Design the cover over a robot's right shoulder, where the torso runs out to the arm. We build 40 robots a year.

1. Datum: the floor and the robot's centre plane. The arm's round foot starts 61 mm to the right, 659 mm up. Its axis runs 0.74 outward, 0.26 forward and 0.62 up.
2. Along this axis the foot ends at 136 mm, and the turning arm, 108 mm across, begins at 142 mm. The cover hides this joint without touching the arm.
3. The foot offers two M4 threads at 104 mm along the axis and radius 55 mm. They point 45° forward and 45° backward of the downhill side.
4. A 5 mm key must reach the foot at 57.5 mm, on the forward thread's side.
5. The middle torso covers end 172 mm from the centre at 460 mm height, and 70 mm at 860 mm, in a straight line. Their flat chest lies 101 mm forward of the middle of the foot's base, and their flat back 115 mm behind it. This cover carries on their surface.
6. Warm air must escape at the top.
7. The cover bears only its own weight and light knocks.

The form changes from a broad torso to a round arm on a leaning axis. Nylon powder printing makes it in one piece, without a tool. PA12 with a 3 mm wall withstands knocks and takes paint.

The outer rim is round and centred on the arm's axis. It stands 149 mm from the foot's base, so it reaches 7 mm past the gap. It is about 125 to 130 mm across outside, which leaves roughly 3 mm at the front and up to 6 mm at the top round the turning arm.

Two bosses, 13 mm across, reach in to the foot at radius 55 mm. They hold the shell on the same piece as the arm, so the gap stays as drawn. The screw heads sink into 8.5 mm wells and bear on 4 mm of nylon.

An 8 mm hole in line with the brake admits the 5 mm key, and another at the top lets warm air out. The inner edge keeps 0.6 mm from the middle covers.

The part in CadQuery (millimetres):

```python
"""Right shoulder shell. It is drawn as the left one, with x from the centre plane, y backward and z from the floor, and then mirrored.
The finished part has its origin in the middle of the foot's base and z up; the robot's front lies 39 degrees from -y towards -x."""

import math
import cadquery as cq

MOUNT_X, MOUNT_Y, MOUNT_Z = 61, -235, 659  # middle of an arm's foot
LEAN_OUT, LEAN_FORWARD = 50, 15
A1_TURN = 45
ARM_R = 54
FOOT_ROOT_R = 58
UNLOCK_KEY = (5, 130)
UNLOCK_Z = 57.5  # A1's brake bolt, over the foot's base
DECK_TOP = 352
TORSO_WALL, SHELL_GAP = 3, 0.6
CHEST_Y = -336
BACK_Y = -120
SHOULDER_SEAM = ((172, 460), (70, 860))  # x, z
RIM_AT = 149  # the shoulder shell ends this far from the arm's foot
SHELL_HOLE, SHELL_TOP_HOLE = 8, (113, -286, 815)  # two in each shoulder shell: the lower leads to A1's brake bolt, the upper lets warm air out
TORSO_ROWS = (
    ((135, -274, 800), (212, -274, 707), (12, 58, 10), 2, 2), ((120, -262, 807), (219, -262, 668), (13, 72, 10), 2.4, 2.2),
    ((102, -247, 811), (214, -247, 610), (10, 88, 8), 3, 2.4), ((80, -235, 812), (183, -235, 546), (6, 103, 4), 3.7, 2.5),
    ((54, -230, 813), (135, -230, 498), (2, 112, 1), 4.7, 2.35), ((27, -228, 814), (74, -228, 452), (0, 115, 0), 5, 2.05), ((0, -228, 814), (0, -228, 430), (0, 115, 0), 5.2, 1.9))
COLLAR_ROWS, COLLAR_RIM = ((780, 136, 82), (855, 84, 66)), ((-330, 810), (-130, 852))  # z and half axes; y, z
COLLAR_Y = -222
CLEAR = {4: 4.5}
FIT, SEW = 0.001, 0.01  # tolerances of the smooth faces and of the seams between them
SEW_SCALE = 1e-6 / SEW  # makeShell closes gaps of up to 1e-6, so the faces are sewn at this scale


def polar(r, angle, z=0):
    return cq.Vector(r * math.cos(math.radians(angle)), r * math.sin(math.radians(angle)), z)


def hollowed(rows, wall):
    """The sections of the room behind a wall."""
    out = []
    for i, (throat, flank, side, *full) in enumerate(rows):
        before, after, moved = rows[max(i - 1, 0)], rows[min(i + 1, len(rows) - 1)], []
        for pick, across, inward in (
            (lambda r: r[0], side, flank - throat),
            (lambda r: r[1], side, throat - flank),
            (lambda r: (r[0] + r[1]) * 0.5 + r[2], flank - throat, side * -1),
            (lambda r: (r[0] + r[1]) * 0.5 - r[2], flank - throat, side),
        ):
            steps = (pick(rows[i]) - pick(before), pick(after) - pick(rows[i]))
            legs = [v.normalized() for v in steps if v.Length > 1e-9]
            normal = sum(legs, cq.Vector()).cross(across).normalized()
            lean = normal.dot(inward.normalized())
            if len(legs) == 1 or len(moved) > 1:  # in the section's plane
                moved.append(inward.normalized() * (wall / abs(lean)))
            else:
                moved.append(normal * math.copysign(3 * wall / (2 + legs[0].dot(legs[1])), lean))
        out.append((throat + moved[0], flank + moved[1], side + (moved[2] - moved[3]) * 0.5, *full))
    return out


def bezier(p, t):
    s = 1 - t
    return p[0] * s**3 + p[1] * (3 * s * s * t) + p[2] * (3 * s * t * t) + p[3] * t**3


def smooth_face(net, n=30):
    """The face over a net of 4 x 4 control points."""
    steps = [i / n for i in range(n + 1)]
    lines = ([bezier(row, u) for row in net] for u in steps)
    return cq.Face.makeSplineApprox([[bezier(line, v) for v in steps] for line in lines], tol=FIT, minDeg=3, maxDeg=8)


def lofted(rows, wall=0):
    """The smooth body of a link or shell, a cubic B-spline over its control sections; with a wall, the room inside it."""
    rows = [(cq.Vector(a), cq.Vector(b), cq.Vector(side), n, m) for a, b, side, n, m in rows]
    net = []
    for throat, flank, side, *full in hollowed(rows, wall) if wall else rows:
        middle, out = (throat + flank) * 0.5, (flank - throat) * 0.5
        a, b = ((8 * 0.5 ** (1 / n) - 4) / 3 for n in full)
        net.append([middle + out * u + side * v for u, v in (
            (-1, 0), (-1, a), (-a, 1), (0, 1), (b, 1), (1, b), (1, 0), (1, -b), (b, -1), (0, -1), (-a, -1), (-1, -a), (-1, 0))])

    def blend(*terms):
        return [sum((ring[k] * w for ring, w in terms), cq.Vector()) for k in range(13)]

    knots = [net[0], *(blend((a, 1 / 6), (b, 2 / 3), (c, 1 / 6)) for a, b, c in zip(net, net[1:], net[2:])), net[-1]]
    spans = [(knots[i], blend((a, 2 / 3), (b, 1 / 3)), blend((a, 1 / 3), (b, 2 / 3)), knots[i + 1]) for i, (a, b) in enumerate(zip(net, net[1:]))]
    skin = [smooth_face([ring[k:k + 4] for ring in span]) for span in spans for k in (0, 3, 6, 9)]
    ends = [
        cq.Face.makeFromWires(cq.Wire.assembleEdges([cq.Edge.makeBezier(ring[k:k + 4]) for k in (0, 3, 6, 9)]))
        for ring in (net[0], net[-1])
    ]
    sewn = cq.Shell.makeShell([face.scale(SEW_SCALE) for face in skin + ends])
    return cq.Workplane(obj=cq.Solid.makeSolid(sewn.scale(1 / SEW_SCALE)))


def slab(points, plane, reach=400):
    return cq.Workplane(plane).polyline(points).close().extrude(reach, both=True)


def torso_body(wall=0):
    """The left half of the shield from shoulder to shoulder with its flat chest and back, and the collar."""
    (y0, z0), (y1, z1) = COLLAR_RIM
    (low, x_low, y_low), (high, x_high, y_high) = COLLAR_ROWS
    collar = (
        cq.Workplane("XY", origin=(0, COLLAR_Y, low))
        .ellipse(y_low - wall, x_low - 1.2 * wall, rotation_angle=90)
        .workplane(offset=high - low)
        .ellipse(y_high - wall, x_high - 1.2 * wall, rotation_angle=90)
        .loft(ruled=True)
        .cut(slab([(y0, z0 - wall), (y1, z1 - wall), (y1, z1 + 50), (y0, z1 + 50)], "YZ"))
    )
    return (
        lofted(TORSO_ROWS, wall)
        .intersect(slab([(CHEST_Y + wall, DECK_TOP), (BACK_Y - wall, DECK_TOP), (BACK_Y - wall, 860), (CHEST_Y + wall, 860)], "YZ"))
        .union(collar)
    )


A1_WAY = cq.Vector(math.sin(math.radians(LEAN_OUT)), -math.tan(math.radians(LEAN_FORWARD)), math.cos(math.radians(LEAN_OUT))).normalized()
RIDGE_TILT, ROOF_SLOPE = math.degrees(math.atan2(-A1_WAY.y, A1_WAY.z)), math.degrees(math.asin(A1_WAY.x))
# the two shoulder plates meet like a roof, with the ridge along y
MOUNT = (
    cq.Location((0, MOUNT_Y, MOUNT_Z))
    * cq.Location((0, 0, 0), (1, 0, 0), RIDGE_TILT)
    * cq.Location((MOUNT_X, 0, 0))
    * cq.Location((0, 0, 0), (0, 1, 0), ROOF_SLOPE)
    * cq.Location((0, 0, 0), (0, 0, 1), -90)
)


def on_mount(body):
    return cq.Workplane(obj=body.val().moved(MOUNT))


def spoke(d, start, end, angle, z):
    """A rod that points away from the axis of the arm's foot, between two radii."""
    plane = cq.Plane(origin=polar(start, angle, z), xDir=(0, 0, 1), normal=polar(1, angle))
    return on_mount(cq.Workplane(plane).circle(d / 2).extrude(end - start))


SCREW_ANGLES, SCREW_Z = (45, 135), 104
BOSS_R = ARM_R + 1  # the bosses stand on the foot here
HEAD_R = BOSS_R + 4  # under the screws' heads

# shell, open towards the arm and cut off at the seam
(x0, z0), (x1, z1) = SHOULDER_SEAM
rim = on_mount(cq.Workplane("XY").workplane(offset=RIM_AT).circle(100).extrude(200 - RIM_AT))
shell = (
    torso_body()
    .cut(rim)
    .cut(torso_body(TORSO_WALL))
    .intersect(slab([(x0 + SHELL_GAP, z0), (300, z0), (300, z1), (x1 + SHELL_GAP, z1)], "XZ"))
)

# screw bosses, which end within the wall
first, second = (spoke(13, BOSS_R, HEAD_R + 90, angle, SCREW_Z) for angle in SCREW_ANGLES)
shell = shell.union(first.union(second).intersect(torso_body(TORSO_WALL / 2)))
for angle in SCREW_ANGLES:
    shell = shell.cut(spoke(8.5, HEAD_R, HEAD_R + 90, angle, SCREW_Z))
    shell = shell.cut(spoke(CLEAR[4], BOSS_R - 1, HEAD_R + 1, angle, SCREW_Z))

# The unlock key goes in here, is screwed onto the brake bolt's tail and pulls it.
shell = shell.cut(spoke(SHELL_HOLE, FOOT_ROOT_R - 1, FOOT_ROOT_R + UNLOCK_KEY[1], A1_TURN, UNLOCK_Z))
shell = shell.cut(cq.Workplane("XY", origin=SHELL_TOP_HOLE).workplane(offset=1).circle(SHELL_HOLE / 2).extrude(-41))

result = (
    shell.translate((-MOUNT_X, -MOUNT_Y, -MOUNT_Z))
    .rotate((0, 0, 0), (0, 0, 1), 39)
    .mirror("YZ")
)
```
